- Keeps water jets and dust (IP65) out of an electronics box in the foot of a robot.
- The box has a milled face round an opening of 212 × 76 mm, whose corners are bevelled by 6 mm.
- Its lid is a flat steel plate, 260 × 116 × 4 mm, with 8 mm corners.
- Twelve M6 screws hold the lid. From the centre they stand at x = 0, ±59 and ±118 on the lines y = ±48, and at x = ±118 on y = 0.
- Fitters open the lid for service; the part should survive that and go back in place without being held.
- Oily hands, floor cleaner, up to 45 °C.
- 300 a year.

Both faces are flat and the screws are close together, so a flat sheet gasket seals without a groove. NBR stands oil. At 300 a year it is laser-cut from sheet, with no cutting die to make.

The sheet is 2 mm thick. Tightened to 1.7 mm, it can follow a lid that bows slightly between screws 59 mm apart.

The outline copies the lid, so nothing sticks out for a water jet to catch. The window is 214 × 78 mm with 10 mm corners. It is 1 mm clear of the opening along the sides and at least 0.5 mm at the bevelled corners. The gasket can shift only 0.3 mm on its screws, so no rubber hangs into the box if it sits a little off.

Water that creeps down a screw must still not get in. At the narrowest place, an unbroken strip of 5.7 mm lies between screw hole and window. The twelve 6.6 mm holes also hang the gasket on its screws while the lid goes back on.

The model, in CadQuery:

```python
"""Lid gasket."""

import cadquery as cq

LID_BOLTS = [(59 * k - 118, y) for k in range(5) for y in (-48, 48)] + [(-118, 0), (118, 0)]
GASKET = 2

window = cq.Workplane("XY").rect(214, 78).extrude(GASKET).edges("|Z").fillet(10)

result = (
    cq.Workplane("XY")
    .rect(260, 116)
    .extrude(GASKET)
    .edges("|Z")
    .fillet(8)
    .cut(window)
    .cut(cq.Workplane("XY").pushPoints(LID_BOLTS).circle(6.6 / 2).extrude(GASKET))
)
```
